Please fair the front of a motor pod that stands in a water tube of 68 mm bore, and shield the motor's leads where they cross the stream. Use the pod's front face as zero, aft positive.

The pod is 44 mm across with a 36 mm pocket. Its top is slotted 14 mm wide, down to 10.5 mm above the centre line. It offers two M3 threads, 13 mm either side of centre, from 18 to 23 mm aft; the screws are M3 x 25 with 5.5 mm heads. Three leads come forward inside the slot, turn up, and leave through the tube's top 10 mm aft of zero, as a bundle 9 mm across. They are already in place when this part goes on from the front. The back of a sloping intake guard crosses the centre line 79 mm ahead. The flow is 10.7 l/s of sea water with sand. 300 a year.

The leads are there first, so the shield must slide round them: a fin with a round nose and an open back. It is 13.2 mm wide to drop into the slot, with 1.4 mm walls that leave 10.4 mm for the 9 mm bundle. Its top follows the bore with 0.4 mm to spare.

The nose is an ogive of two arcs, 30 mm radius on the flank and 11 mm at the tip, and stands about 30 mm ahead of the pod. A spigot of 35.6 mm centres it in the pocket.

Fin and hollow nose in one piece would need a complicated mould, so I print it in PA12. The wall is 2 mm, and the spigot is open so that the powder gets out. Solid columns, 10 mm across, surround the screws; the heads sit deep in 6.2 mm counterbores, out of the stream, and the 25 mm screws then reach 4.5 mm into their threads.

The part in OpenSCAD (millimetres):

```openscad
// Nose cone, built about z, which points aft from the pod's front face; +y is up.
//
// Places that end in _X count from a point 8.5 mm ahead of that face (CARRIER_X is the face itself).

$fn = 180;
eps = 0.01;

LEAD_IN = 0.5;  // chamfer of seats and spigots
M3_CLEAR = 3.4;
BORE_D = 68;
BOSS_X = 18.5;
POD_D = 44;
CARRIER_X = 8.5;
POCKET_D = 36;
LEAD_SLOT_W = 14;
NOSE_TIP_R = 11;
NOSE_FLANK_R = 30;
NOSE_BAND = 2;
NOSE_WALL = 2;
NOSE_SPIGOT_D = POCKET_D - 0.4;
NOSE_SPIGOT_L = 3;
NOSE_SCREW_R = 13;
NOSE_SCREW_SEAT = 2.5;
NOSE_COUNTERBORE_D = 6.2;
NOSE_COLUMN_D = 10;
// shields the leads where they cross the flow; it is open aft
FIN_X = 1.5;
FIN_END_X = 29.5;
FIN_W = LEAD_SLOT_W - 0.8;
FIN_WALL = 1.4;
FIN_FOOT = 19;
FIN_TOP_D = BORE_D - 0.8;

function arc(centre, r, from, to, steps) =
    [for (i = [0:steps]) let (a = from + (to - from) * i / steps) centre + r * [cos(a), sin(a)]];

// An ogive of two arcs with its spigot, or the room inside them; z = 0 is the face that sits on the pod.
module nose_section(wall) {
    flank_centre = [POD_D / 2 - NOSE_FLANK_R, -NOSE_BAND];
    tip_centre = [0, -NOSE_BAND - sqrt(pow(NOSE_FLANK_R - NOSE_TIP_R, 2) - pow(flank_centre[0], 2))];
    to_tip = tip_centre - flank_centre;
    meet = atan2(to_tip[1], to_tip[0]);
    rim = POD_D / 2 - wall;
    spigot = NOSE_SPIGOT_D / 2 - wall;
    back = wall > 0
        ? [[spigot, -NOSE_BAND], [spigot, NOSE_SPIGOT_L + eps], [0, NOSE_SPIGOT_L + eps]]
        : [[rim, 0], [spigot, 0], [spigot, NOSE_SPIGOT_L - LEAD_IN],
           [spigot - LEAD_IN, NOSE_SPIGOT_L], [0, NOSE_SPIGOT_L]];
    flank = arc(flank_centre, NOSE_FLANK_R - wall, meet, 0, 48);
    polygon(concat(
        arc(tip_centre, NOSE_TIP_R - wall, -90, meet, 16),
        [for (i = [1:len(flank) - 1]) flank[i]],
        back
    ));
}

leads = BOSS_X - CARRIER_X;
opening = FIN_W - 2 * FIN_WALL;

module at_screws() {
    for (side = [-1, 1])
        translate([side * NOSE_SCREW_R, 0, -NOSE_SCREW_SEAT])
            children();
}

module fin_section() {
    translate([0, leads])
        difference() {
            union() {
                scale([FIN_W / 2, BOSS_X - FIN_X])
                    circle(r = 1);
                translate([-FIN_W / 2, 0])
                    square([FIN_W, FIN_END_X - BOSS_X]);
            }
            circle(d = opening);
            translate([-opening / 2, 0])
                square([opening, FIN_END_X]);
        }
}

module fin() {
    intersection() {
        translate([0, FIN_FOOT + BORE_D / 2, 0])
            rotate([90, 0, 0])
                linear_extrude(BORE_D / 2)
                    fin_section();
        cylinder(d = FIN_TOP_D, h = 2 * FIN_END_X, center = true);
    }
}

difference() {
    union() {
        fin();
        rotate_extrude()
            nose_section(0);
    }
    difference() {
        rotate_extrude()
            nose_section(NOSE_WALL);
        at_screws()
            cylinder(d = NOSE_COLUMN_D, h = 2 * NOSE_FLANK_R, center = true);
    }
    at_screws() {
        translate([0, 0, -NOSE_FLANK_R])
            cylinder(d = NOSE_COUNTERBORE_D, h = NOSE_FLANK_R);
        translate([0, 0, -eps])
            cylinder(d = M3_CLEAR, h = NOSE_SCREW_SEAT + NOSE_SPIGOT_L + 2 * eps);
    }
}
```
